A rectangular ring carries the cameras' mast on a drone and pitches 20 degrees each way. This is the ring's side at the undriven end. Dimensions start from the pitch axis.

1. It joins a front and a rear bar, each 12 mm high, with inner faces 40 mm from the axis. Their locating slots are 1 mm deep, 5.6 mm wide in front and 5.1 mm behind. One M2.5 screw comes through each bar at axis height.
2. It holds a 6 mm axle, pressed in on the axis. The axle's shank is made to 6.025 mm, for a 6.00 mm hole.
3. It carries the pitch stops: 4 mm dowels with 8 mm rubber sleeves. They meet fixed horns whose flat undersides lie at axis height, 34 to 49 mm out on both sides, just past 20 degrees. The sleeves are 10 mm long and start at this side's outer face; the horns begin 4 mm beyond that face and cover the sleeves' outer 6 mm.
4. Someone may push a camera head with 30 N, 185 mm from the axis. The axle's bearing is rated at 225 N static, and the stop's force passes through it.

Used outdoors. Build rate: 50 a year.

The push makes 30 N x 185 mm = 5.5 N m, and a stop close to the axis would turn that into a force beyond the bearing: at 25 mm it is already about 220 N. The stops therefore stand 46 mm out, where it is 120 N. They sit 26 degrees below level. A sleeve of 4 mm radius meets the horn 5 degrees short of level, so the ring stops at 21 degrees.

The cheek is one plate of 6061-T6, milled in outline and on both faces: a bar 12 mm high and 82 mm long that enters both slots, with two 9 mm wide ears running out diagonally to the stops. It is 5 mm thick, with at most 0.05 mm less and nothing more: plate rolled to 5 mm can be nearly 0.2 mm over, and the rear slot leaves only 0.1 mm. Where an ear leaves the bar, 120 N with a lever of 19 mm gives about 34 MPa. The horn presses on the sleeve 9.5 mm from the plate's middle, and this 1.1 N m adds about 12 MPa of bending and 20 MPa of shear. Together that is about 60 MPa at most, against a yield of 240 MPa.

Axle and dowels are pressed into holes made in the same setting, which keeps the stops true to the axis. Each end has an M2.5 thread 8 mm deep, with 1.25 mm of metal on either side.

CAD program (CadQuery, mm):

```python
"""Idler cheek. Its ears hold the pitch stops far from the axis: 30 N on a head puts about 120 N on a stop, and so on the idler bearing."""

import math
import cadquery as cq

lead_in = 0.3
dowel_press = 0.02
gimbal_range = 20
bar_in = 40
bar_height = 12
bar_slot = 1
ring_cheek = 5
pitch_stop_d = 4
pitch_stop_radius = 46
pitch_stop_angle = gimbal_range + 6
stop_ear = 9
stop_ear_root = 20
pitch_stop_seat = pitch_stop_d - dowel_press
pitch_axle_d = 6
cheek_thread = 8


def polar(radius, angle):
    return radius * math.cos(math.radians(angle)), radius * math.sin(math.radians(angle))


cheek_half = bar_in + bar_slot
pitch_stops = [polar(pitch_stop_radius, angle) for angle in (-pitch_stop_angle, 180 + pitch_stop_angle)]


def ring_cheek_blank(lobes, blend):
    """A cheek's bar, with those lobes blended into it."""
    side = (
        cq.Workplane("XY")
        .rect(2 * cheek_half, bar_height)
        .extrude(ring_cheek)
        .union(lobes)
        .edges("|Z")
        .edges(cq.selectors.BoxSelector(
            (-bar_in, -bar_height / 2 - 0.01, 0),
            (bar_in, -bar_height / 2 + 0.01, ring_cheek),
        ))
        .fillet(blend)
    )
    for end in (1, -1):
        thread = (
            cq.Workplane("YZ", origin=(end * cheek_half, 0, ring_cheek / 2))
            .circle(1.25)
            .extrude(-end * cheek_thread)
        )
        side = side.cut(thread)
    return side


def stop_ears():
    ears = cq.Workplane("XY")
    for x, y in pitch_stops:
        root = math.copysign(stop_ear_root, x)
        ear = (
            cq.Workplane("XY")
            .center((x + root) / 2, y / 2)
            .slot2D(math.hypot(x - root, y) + stop_ear, stop_ear, math.degrees(math.atan2(y, x - root)))
            .extrude(ring_cheek)
        )
        ears = ears.add(ear)
    return ears


side = (
    ring_cheek_blank(stop_ears(), 2.8)
    .faces(">Z")
    .workplane(origin=(0, 0, 0))
    .hole(pitch_axle_d)
    .pushPoints(pitch_stops)
    .hole(pitch_stop_seat)
)

result = (
    side.faces(">Z")
    .edges("%CIRCLE")
    .filter(lambda edge: edge.IsClosed())
    .chamfer(lead_in)
)
```
